Inside a pump's 76.2 mm bore, this part joins the rod to the plunger, clamps the cup seal and limits the lift of the valve. Heights are from the clamped seal's upper face. The part below has a 47.6 mm plain land up to 0.8 mm and a 1-7/8-12 male thread from 4.8 to 17.8 mm, where the valve seat lies. On the seat rests a disc 43 mm across and 8 mm thick, which must rise 9 mm and let water out past it. The rod has a 3/8-16 end, enters 18.5 mm, and must be adjustable by 2 mm either way; it pulls with up to 400 N. The cup's wall leaves 66 mm of room at the bottom. We need 4,000 a year, for sandy water.

Clamp, valve stop and rod joint lie one above another, so a threaded ring under an arch combines them in one grey iron casting. Water leaves through the arch's open sides.

The ring is 62 mm across and 16 mm high. A 48.5 mm counterbore, 3 mm deep, passes over the plain land, so the ring bears on the seal only.

The arch's underside is 34.8 mm up: the seat's 17.8, the disc's 8 and the 9 mm of lift. Its 49 mm span clears the disc by 3 mm on each side. The bar is 14 mm wide and 9 mm thick; as a simple beam it sees about 400 × 49 / 4 / 189 = 26 MPa.

The boss is tapped through 24 mm, which leaves 5.5 mm below the rod for adjustment. Its top 14 mm is turned to 20 mm diameter first, as a true grip for threading the ring. Paint covers the rest.

The model, in CadQuery:

```python
"""Cage."""

import cadquery as cq

IN = 25.4
DRAFT, STOCK = 2, 2  # of the sand castings: degrees, and mm on a machined face
BOLT = 3 / 8 * IN
LEATHER, SQUEEZE = 4, 0.8  # the cup seal's thickness, and how far the clamp squeezes it
HOLDER_H = 14
SEAT_Z = 35
PLUNGER_THREAD = 1.875 * IN
COUNTERBORE_D, COUNTERBORE_H = 48.5, 3  # the cage passes over the plain land of the part below, and bears on the leather only
POPPET_T = 8
POPPET_LIFT = 9
CAGE_Z = HOLDER_H + LEATHER - SQUEEZE
CAGE_R, RING_H, ARCH_R, ARCH_T, ARCH_W = 31, 16, 24.5, 9, 14
BOSS_R, BOSS_H, BOSS_GRIP = 10, 24, 14
ARCH_Z = SEAT_Z + POPPET_T + POPPET_LIFT - CAGE_Z
ROD_D = BOLT


def turned(*corners):
    """A solid of revolution about Z through corners (r, z)."""
    return cq.Workplane("XZ").polyline(corners).close().revolve(360, (0, 0, 0), (0, 1, 0))


def prism(half, r, bottom, top, radius, draft):
    """An upright block with rounded top corners, extruded to both sides of XZ."""
    profile = (
        cq.Sketch()
        .polygon([(-r, bottom), (r, bottom), (r, top), (-r, top), (-r, bottom)])
        .vertices(">Y")
        .fillet(radius)
    )
    return cq.Workplane("XZ").placeSketch(profile).extrude(half, both=True, taper=draft)


def arch():
    """The cage's bail."""
    outer = prism(ARCH_W / 2, CAGE_R - 1, 8, ARCH_Z + ARCH_T, 11, DRAFT)
    return outer.cut(prism(ARCH_W, ARCH_R, 0, ARCH_Z, 4, -DRAFT))


collar = ARCH_Z + BOSS_H - BOSS_GRIP
r, top = BOSS_R + STOCK, ARCH_Z + BOSS_H

ring = (
    turned((0, 0), (CAGE_R, 0), (CAGE_R, RING_H - 1), (0, RING_H + 3))
    .edges("%CIRCLE").edges(">Z").fillet(2)
)
boss = (
    turned((0, ARCH_Z + 0.5), (r, ARCH_Z + 2), (r, collar), (BOSS_R, collar),
           (BOSS_R, top - 0.5), (BOSS_R - 0.5, top), (0, top))
    .edges("%CIRCLE").edges("<Z").fillet(2)
)

result = (
    ring.union(arch())
    .union(boss)
    .cut(cq.Workplane("XY").circle(PLUNGER_THREAD / 2).extrude(RING_H + 4))
    .cut(cq.Workplane("XY").circle(COUNTERBORE_D / 2).extrude(COUNTERBORE_H))
    .cut(cq.Workplane("XY", origin=(0, 0, top)).circle(ROD_D / 2).extrude(-(BOSS_H + 1)))
)
```
